On top of a mast that holds up a robot's extraction hose, a crosspiece has to carry the boom off to one side. The mast is a 60 mm square tube, cut level. The boom is a 50 mm square tube, welded end-on to the crosspiece's side, level with it, 150 mm from the mast's centre. It stands out 660 mm at right angles, and the hose's outer clamp is 480 mm along it. There the hose can pull down with 300 N as the arm moves. Ends left open would fill with sawdust; the usual tube plugs are in stock. 150 are wanted a year.

The boom hangs out sideways, so it mostly twists this piece. A closed section resists that best, and a 50 × 50 × 3 mm square tube in S235 also matches the boom's height, so the two weld together flush.

The twist is 300 N × 505 mm = 152 N m. Over the tube's enclosed 2209 mm² and 3 mm wall, that is 11 MPa of shear. Bending at the mast is 300 N × 150 mm = 45 N m, or about 6 MPa.

The piece is 330 mm long, sawn square, with no holes. It runs 70 mm past the mast's centre on one side and 260 mm on the other. So lengthwise it crosses the mast and goes on past the boom, which leaves room for weld on both sides of each joint. Both ends take the stock plugs.

Across, it can't close an open mast by itself. Inside its 4 mm walls the mast is 52 mm wide, so this 50 mm tube misses both side walls by 1 mm, and by 3 mm at its rounded lower edges: sawdust gets in, and the welds that should take the twist have no seat. The mast's designer is therefore asked to cut the mast 4 mm shorter, which keeps the boom at its height, and to close it with a 70 × 70 × 4 mm plate in S235. The plate stands out 5 mm all round, so that a fillet weld fits under it against the mast, and it leaves 10 mm on each side of this piece for the welds on top. This piece is welded to it along both sides and across both ends of the plate, and mustn't go onto a mast without one.

The model, in build123d:

```python
"""Mast head. X runs along it from the sawn end nearer the mast, Z is up: the mast's centre is at X = 70, and the boom's at X = 220, on the +Y side. The underside is welded to the mast's cap plate."""

import math
from typing import NamedTuple
from build123d import *

X = Vector(1, 0, 0)
Y = Vector(0, 1, 0)


def facing(point, out, x=None):
    """A place at point whose z runs along out."""
    out = Vector(out)
    return Location(Plane(Vector(point), x_dir=x or (Y if abs(out.X) > 0.9 else X - out * out.X), z_dir=out))


def polar(r, angle):
    return r * math.cos(math.radians(angle)), r * math.sin(math.radians(angle))


def half_section(points):
    """The sketch of a round piece about Z, from (radius, z) corners."""
    return Face(Wire.make_polygon([(r, 0, z) for r, z in points]))


def machine(cuts):
    """Takes the cuts out of the part being built."""
    for cut in cuts:
        cutter = Solid.revolve(half_section(cut.outline()), 360, Axis.Z)
        add([facing(p, cut.out) * cutter for p in cut.points], mode=Mode.SUBTRACT)


class Bar(NamedTuple):
    """A sawn length along X from 0; the section's w lies along Y. Mitres in degrees."""
    section: dict
    length: float
    start: float = 0
    end: float = 0


def box_tube(w, h, wall):
    return {"type": "box", "w": w, "h": h, "wall": wall, "r": 2 * wall}


MAST_HEAD = Bar(box_tube(50, 50, 3), 330)
bar = MAST_HEAD
cuts = ()

s, spare = bar.section, 100
with BuildPart() as piece:
    with BuildSketch(Plane.YZ.offset(-spare)):
        if s["type"] == "box":
            RectangleRounded(s["w"], s["h"], s["r"])
            RectangleRounded(s["w"] - 2 * s["wall"], s["h"] - 2 * s["wall"], s["r"] - s["wall"], mode=Mode.SUBTRACT)
        elif s["type"] == "rect":
            Rectangle(s["w"], s["h"])
        else:
            Circle(s["d"] / 2)
            if s["type"] == "tube":
                Circle(s["d"] / 2 - s["wall"], mode=Mode.SUBTRACT)
    extrude(amount=bar.length + 2 * spare)
    split(bisect_by=Plane((0, 0, 0), z_dir=polar(1, -bar.start) + (0,)))
    split(bisect_by=Plane((bar.length, 0, 0), z_dir=polar(1, -bar.end) + (0,)), keep=Keep.BOTTOM)
    machine(cuts)

result = piece.part
```
